In a rover's suspension, a printed plastic knee swings ±30° on a fixed axle, and this sleeve gives it true bearing seats. Taking the knee's inboard face as zero and outward as positive, the knee is 68 mm wide with a 48.2 mm bore; two 30 x 42 x 7 mm bearings lie at 2 to 9 mm and 63 to 70 mm, and a 5 mm pin, 50 mm long, crosses the axle at -5 mm to stop the swing. With the rover on level ground and the knee at mid-swing, the pin slopes 10.4° down toward the rear. The axle's welded tube begins at -15 mm. A wheel dropping on a stone loads the joint with 450 N and tilts it with about 27 N m, and the stop takes about 10 N m when the rover is lifted; two sleeves cover the year's single rover.

27 N m over bearings 61 mm apart is about 440 N at each, half of the 450 N brings one of them to about 670 N, and a printed bore would soon wear oval under that. I turn the sleeve from 6061 tube and bond it into the knee. Its 48 mm outside leaves 0.1 mm all round for adhesive, and a 52 mm collar sets its depth against the outer face.

Both seats are bored 0.01 mm under 42 mm for a light press. Between them the bore drops to 39 mm, and its two shoulders hold the outer rings 54 mm apart.

The sleeve stands 10 mm out of the knee inboard, and the stop notches are milled 9 mm deep into that end. The pin thus meets metal and clears the plastic by 2.5 mm. The notch flanks allow 30.2°, just past the working range. Nothing keys the round sleeve in its bore, so the notches' middle line is set to the pin's slope, with the knee held at mid-swing, before the adhesive cures; an error of more than 0.2° comes off the working range on one side. At the stop, 10 N m gives about 220 N on each side of the 3 mm wall. The round pin meets the flat flank on a line, with a peak of about 740 MPa, so the 6061-T6, which yields at about 276 MPa, dents a little. Even at 276 MPa a band 0.27 mm wide carries the load, which is a dent under 0.004 mm deep, and the stop holds.

The model, in CadQuery:

```python
"""Bogie sleeve. z runs outward from the rover's middle, and the knee's inboard face lies at z = 351. At mid-swing the stop pin lies along x."""

import math
import cadquery as cq

CORNER_X = 385
BOGIE_SWING = 30
STOP_SPARE = 0.2  # degrees by which a stop lies past its range
B6806 = (30, 42, 7)
BREAK = 0.5  # lead-in chamfer
SEAT_TIGHT = 0.01
BEAM_W = 68
NOTCH_DEPTH = 9
BUSH_D, BUSH_COLLAR_D, BUSH_FROM, BUSH_TO, BUSH_SEATS = 48, 52, 341, 426, (360, 414)
BOGIE_PIN_D = 5


def polar(r, angle):
    return r * math.cos(math.radians(angle)), r * math.sin(math.radians(angle))


def half_section(outside, inside):
    """The section of a turned piece; both contours are (diameter, z) and run toward +z."""
    return cq.Workplane("XZ").polyline([(d / 2, z) for d, z in [*outside, *inside[::-1]]]).close()


def steps(*lands, lead=-1):
    """A turned contour from (diameter, z from, z to); every standing corner is broken. lead: -1 outside, 1 in a bore."""
    points = []
    for k, (d, z0, z1) in enumerate(lands):
        proud_before = k == 0 or (lands[k - 1][0] - d) * lead > 2 * BREAK
        proud_after = k == len(lands) - 1 or (lands[k + 1][0] - d) * lead > 2 * BREAK
        points += [(d + 2 * BREAK * lead, z0), (d, z0 + BREAK)] if proud_before else [(d, z0)]
        points += [(d, z1 - BREAK), (d + 2 * BREAK * lead, z1)] if proud_after else [(d, z1)]
    return points


def stop_notch(swing, pin, reach):
    """The room that a cross pin along x sweeps, as corners."""
    a = swing + STOP_SPARE
    along, across = cq.Vector(*polar(reach, a)), cq.Vector(*polar(pin / 2, a + 90))
    far, waist = along + across, pin / 2 / math.cos(math.radians(a))
    return [(far.x, -far.y), (far.x, far.y), (0, waist), (-far.x, far.y), (-far.x, -far.y), (0, -waist)]


BUSH_CONTOURS = (
    steps((BUSH_D, BUSH_FROM, CORNER_X + BEAM_W / 2), (BUSH_COLLAR_D, CORNER_X + BEAM_W / 2, BUSH_TO)),
    steps((B6806[1] - SEAT_TIGHT, BUSH_FROM, BUSH_SEATS[0]), (B6806[1] - 3, *BUSH_SEATS), (B6806[1] - SEAT_TIGHT, BUSH_SEATS[1], BUSH_TO), lead=1),
)

notch = (
    cq.Workplane("XY", origin=(0, 0, BUSH_FROM))
    .polyline(stop_notch(BOGIE_SWING, BOGIE_PIN_D, BUSH_D))
    .close()
    .extrude(NOTCH_DEPTH)
)
sleeve = half_section(*BUSH_CONTOURS).revolve(360, (0, 0, 0), (0, 1, 0)).cut(notch)

result = sleeve
```
